- Houses the electronics of a lifting arm, on the back of its 70 mm square steel column.
- The column has four M3 threads, 240 mm apart in height and 36 mm across. Their centre is the datum. A 16 mm cable opening lies 55 mm above it.
- Contents: a motor controller, 105 mm wide, 83 high and 24 deep, on four M3 screws at 96 × 68 mm. Its plugs stick out 10 mm above and below. Also a circuit board, 100 × 56 mm, on four M3 screws at 92 × 48 mm.
- A supply cable enters low on one side and a USB socket sits high on the other. Each needs a 12.2 mm hole.
- A flat lid must come off with the box in place, and everything must go in from that side.
- Indoor classroom. Knocks from the arm must not loosen its screws.
- 40 a year.

At forty a year a folded tray is the cheap way to an enclosure: 1.5 mm sheet of 5052, which bends without cracking, laser-cut with all its holes.

The tray is 265 × 140 × 40 mm. The controller sits 30 mm below the datum and the board 98 mm above. That leaves 58 mm between them for plugs and for the cable hole, which faces the column's opening.

Pressed-in standoffs hold both 4.5 mm off the inside of the back, so the heads of the column screws fit beneath the board. The controller then ends 30 mm from the outside of the back, with 10 mm free under the lid for wires.

Along each long wall a 16 mm lip turns in. It stiffens the wall and carries the lid's clinch nuts. The lips leave an opening of 140 − 32 = 108 mm, just enough for the 105 mm controller.

Toothed washers lock the short screws of the box and its lid.

The part in build123d (millimetres):

```python
"""Control box, lying on its back: x points up the column, z away from it. The origin is the datum, on the outside of the back."""

from typing import NamedTuple
from build123d import *

CABLE_HOLE = 16
SHEET, BEND_R, CORNER_GAP = 1.5, 1.5, 0.3
BOX = (265, 140, 40)
BOX_LIP = 16
BOX_SCREWS, BOX_LID_SCREWS, BOX_CABLE_X = (240, 36), (230, 120), 55
BOX_GLAND, BOX_USB = (-112, 20), (105, 20)
CONTROLLER_X = -30
CONTROLLER_SCREWS = (68, 96)
BOARD_X = 98
BOARD_SCREWS = (48, 92)
Y = Vector(0, 1, 0)
Z = Vector(0, 0, 1)
PITCH = {3: 0.5, 4: 0.7, 5: 0.8, 6: 1, 8: 1.25, 10: 1.5, 20: 1.5}
CLEARANCE = {3: 3.4, 4: 4.5, 5: 5.5, 6: 6.6, 10: 11}
COUNTERBORE = {3: 7, 4: 8, 5: 10}
COUNTERSINK = {3: 6.7, 4: 9, 5: 11.2}  # ISO 10642
CLINCH_HOLE, GLAND_HOLE = 4.2, 12.2
CUT = Mode.SUBTRACT


class Drilling(NamedTuple):
    """A hole from its mouth inward. kind: drilled, reamed or tapped. sink: how deep a screw's head lies in a counterbore."""

    at: tuple
    along: Vector
    d: float
    depth: float
    kind: str = "drilled"
    through: bool = True
    counterbore: float = 0
    sink: float = 0
    countersink: float = 0

    @property
    def core(self):
        """Diameter and depth of the drill under a thread."""
        return round(self.d - PITCH[self.d], 1), self.depth + (0 if self.through else 3 * PITCH[self.d])

    @property
    def seat(self):
        """Where its screw stands."""
        return Plane(Vector(self.at) + self.along * self.sink, z_dir=-self.along).location


def for_screw(at, along, size, depth, sink=0, flush=False):
    return Drilling(at, along, CLEARANCE[size], depth, counterbore=COUNTERBORE[size] if sink else 0, sink=sink, countersink=COUNTERSINK[size] if flush else 0)


def corners(a, b, centre=(0, 0)):
    return [(centre[0] + i * a / 2, centre[1] + j * b / 2) for i in (-1, 1) for j in (-1, 1)]


def block(x, y, z, mode=Mode.ADD):
    """A box between the limits x, y and z; a single number is a width about zero."""
    spans = [sorted(v) if isinstance(v, tuple) else (-v / 2, v / 2) for v in (x, y, z)]
    with Locations(tuple((a + b) / 2 for a, b in spans)):
        Box(*(b - a for a, b in spans), mode=mode)


def drill(*holes):
    cutters = []
    for h in holes:
        mouth = Plane(h.at, z_dir=h.along)
        cutters.append(Solid.make_cylinder(h.d / 2, h.depth, mouth))
        if h.kind == "tapped" and not h.through:
            cutters.append(Solid.make_cylinder(h.core[0] / 2, h.core[1], mouth))
        if h.counterbore:
            cutters.append(Solid.make_cylinder(h.counterbore / 2, h.sink, mouth))
        if h.countersink:
            cutters.append(Solid.make_cone(h.countersink / 2, h.d / 2, (h.countersink - h.d) / 2, mouth))
    add(cutters, mode=CUT)


def figure(points, plane=Plane.XY):
    """A sketch through points (x, y), or (x, y, radius) at a round corner."""
    with BuildSketch() as sketch:
        with BuildLine():
            Polyline(*[p[:2] for p in points], close=True)
        make_face()
        for radius in sorted({p[2] for p in points if len(p) > 2}):
            wanted = [Vector(p[:2]) for p in points if p[2:] == (radius,)]
            fillet([v for v in sketch.vertices() if any((Vector(v) - w).length < 1e-6 for w in wanted)], radius)
    return plane * sketch.sketch


def tray(size, lip):
    """A folded box, open above, with a lip turned in along each long wall."""
    (length, width, height), outer = size, BEND_R + SHEET
    x, y = length / 2, width / 2
    side = [(y, 0, outer), (y, height, outer), (y - lip, height), (y - lip, height - SHEET), (y - SHEET, height - SHEET, BEND_R), (y - SHEET, SHEET, BEND_R)]
    end = [(x, 0, outer), (x, height), (x - SHEET, height), (x - SHEET, SHEET, BEND_R)]
    for half, plane, reach in ((side, Plane.YZ, x - outer), (end, Plane.XZ, y - outer)):
        extrude(figure(half + [(-p[0], *p[1:]) for p in half[::-1]], plane), reach, both=True)
    for s in (-1, 1):  # wings close the upright corners
        block(length, (s * y, s * (y - SHEET)), (outer + 1, height - outer - 1))
        block((s * x, s * (x - SHEET)), width - 2 * (SHEET + CORNER_GAP), (outer + 1, height - outer - 1))


BOX_STANDOFFS = corners(*CONTROLLER_SCREWS, (CONTROLLER_X, 0)) + corners(*BOARD_SCREWS, (BOARD_X, 0))

with BuildPart() as box:
    tray(BOX, BOX_LIP)
    drill(*[for_screw((x, y, 0), Z, 3, SHEET) for x, y in corners(*BOX_SCREWS)], Drilling((BOX_CABLE_X, 0, 0), Z, CABLE_HOLE, SHEET))
    drill(*[Drilling((x, y, 0), Z, CLINCH_HOLE, SHEET) for x, y in BOX_STANDOFFS])
    drill(*[Drilling((x, y, BOX[2]), -Z, CLINCH_HOLE, SHEET) for x, y in corners(*BOX_LID_SCREWS)])
    drill(Drilling((BOX_GLAND[0], -BOX[1] / 2, BOX_GLAND[1]), Y, GLAND_HOLE, SHEET), Drilling((BOX_USB[0], BOX[1] / 2, BOX_USB[1]), -Y, GLAND_HOLE, SHEET))

result = box.part
```
